Inside a linear axis, a carrier pushes the carriage through a bolted bracket. Tolerances add up between the two, and the carrier must not be pulled against its bore, where it has only 0.25 mm of play all round. A packing piece between the carrier's yoke and the bracket fills whatever gap the fitter measures.

- The gap is 0.5 mm nominal and varies from axis to axis.
- The yoke's face is 84 x 40 mm, with an open channel 16 mm wide along its middle.
- Four M5 screws pass through at ±25 mm along and ±12 mm across from the face's centre.
- The parts must be able to shift sideways by up to 0.5 mm before tightening.
- The joint passes 600 N along the axis, 1.7 kN in a jam.
- 600 axes a year, indoors.

The gap differs on every axis, so the fitter needs a set of thicknesses rather than one machined part. A flat piece, laser-cut from stainless 304 sheet and tumbled, allows that: the same cutting program makes each thickness. The nominal one is 0.5 mm. Steel does not creep under the screws as a plastic packing would, so the clamping that carries the thrust stays.

It is 64 x 40 mm with 4 mm corners. The full width rests on both lands beside the channel. The length leaves 4 mm of metal beyond the end holes; the yoke's remaining length has no screws to support.

The four holes are 6 mm, 0.5 mm clear all round an M5 screw. The carrier can therefore be centred sideways with the shim already in place, and then clamped.

The model, in CadQuery:

```python
"""Yoke shim."""

import cadquery as cq

YOKE_W = 40
YOKE_SCREWS = [(u, y) for u in (-25, 25) for y in (-12, 12)]
YOKE_SHIM_T, YOKE_SHIM_L, YOKE_HOLE = 0.5, 64, 6  # the shim's thickness and the wide holes centre the carrier in the bore
BRACKET_R = 4

result = (
    cq.Workplane("XY")
    .box(YOKE_SHIM_L, YOKE_W, YOKE_SHIM_T, centered=(True, True, False))
    .edges("|Z")
    .fillet(BRACKET_R)
    .faces(">Z")
    .workplane(origin=(0, 0, YOKE_SHIM_T))
    .pushPoints(YOKE_SCREWS)
    .hole(YOKE_HOLE)
)
```
